Under each rear motor of a 1.1 kg quadcopter a short leg has to carry the aircraft on the ground and close the open underside of the motor's pod. The pod is 27 mm across and offers two bosses for 2.2 mm tapping screws, 10.2 mm either side of its axis, and the ground lies 21 mm below its underside, of which a glued rubber pad 8 mm across takes 2 mm. On a crooked landing one leg may take the whole 11 N, also sideways; it flies, so grams count, and 200 are made a year.

Cap and leg are one piece of sintered PA12, painted. The cap is a 27 mm disc, 2.5 mm thick, which covers the pod and is held by the two screws.

The leg tapers from 14 mm square under the cap to 9 x 9.5 mm at the foot, just enough for the rubber pad. That puts the material where a sideways push bends it most. With 11 N at the ground, the root sees 11 x 18.5 / 204 = 1 MPa, so stiffness and handling decide the size.

Being so lightly loaded, the upper half is hollow with walls of 1.5 to 2 mm. The cavity is open toward the pod, so loose powder falls out after printing. The leg leans 4° toward the arm's root.

The part in FreeCAD (millimetres):

```python
"""Rear leg."""

import math
import FreeCAD as App
import Part
from FreeCAD import Vector

TAP_CLEAR = 2.5
REAR_MOTOR = (165, 114, 35)
POD_D = 27
POD_H = 14
LEG_BOLT_Y = 10.2
LEG_CAP, LEG_TOP, LEG_END, LEG_LEAN, PAD = 2.5, (14, 14), (9, 9.5), 4, (8, 2)
Z = Vector(0, 0, 1)


def bore(part, d, starts, way, length):
    """Holes in the piece that is being built."""
    return part.cut([Part.makeCylinder(d / 2, length, p, way) for p in starts])


def level(spots, z):
    return [Vector(x, y, z) for x, y in spots]


def rounded_rectangle(at, w, l):
    """A level outline with rounded corners, centred on a point."""
    r = 0.4 * w
    x, y = w / 2 - r, l / 2 - r
    centres = [(x, y), (-x, y), (-x, -y), (x, -y)]
    arcs = [
        Part.makeCircle(r, at + Vector(cx, cy, 0), Z, 90 * i, 90 * (i + 1))
        for i, (cx, cy) in enumerate(centres)
    ]
    edges = []
    for i, arc in enumerate(arcs):
        following = arcs[(i + 1) % 4]
        edges.append(arc)
        edges.append(Part.makeLine(arc.Vertexes[-1].Point, following.Vertexes[0].Point))
    return Part.Wire(edges)


LEG_BOLTS = [(0, -LEG_BOLT_Y), (0, LEG_BOLT_Y)]


def leg_end(motor):
    """The end of a leg, from the pod's underside."""
    drop = motor[2] - POD_H - PAD[1]
    return Vector(-drop * math.tan(math.radians(LEG_LEAN)), 0, -drop)


motor = REAR_MOTOR

end = leg_end(motor)
rim = Part.makeCylinder(POD_D / 2, 0.8, Vector(0, 0, -0.8))
taper = Part.makeCone(POD_D / 2 - 0.8, POD_D / 2, LEG_CAP - 0.8, Vector(0, 0, -LEG_CAP))

leg = Part.makeLoft(
    [rounded_rectangle(at, w, l) for at, (w, l) in ((Vector(0, 0, -1), LEG_TOP), (end, LEG_END))],
    True,
)
hollow = Part.makeLoft(
    [
        rounded_rectangle(at, w, l)
        for at, (w, l) in (
            (Vector(0, 0, 0), (LEG_TOP[0] - 3, LEG_TOP[1] - 3)),
            (end * 0.55, (7.5, 8)),
        )
    ],
    True,
)

part = rim.fuse(taper).removeSplitter()
part = part.fuse(leg).removeSplitter()
part = part.cut(hollow)
part = bore(part, TAP_CLEAR, level(LEG_BOLTS, 0), -Z, LEG_CAP)

result = part
Part.show(result)
```
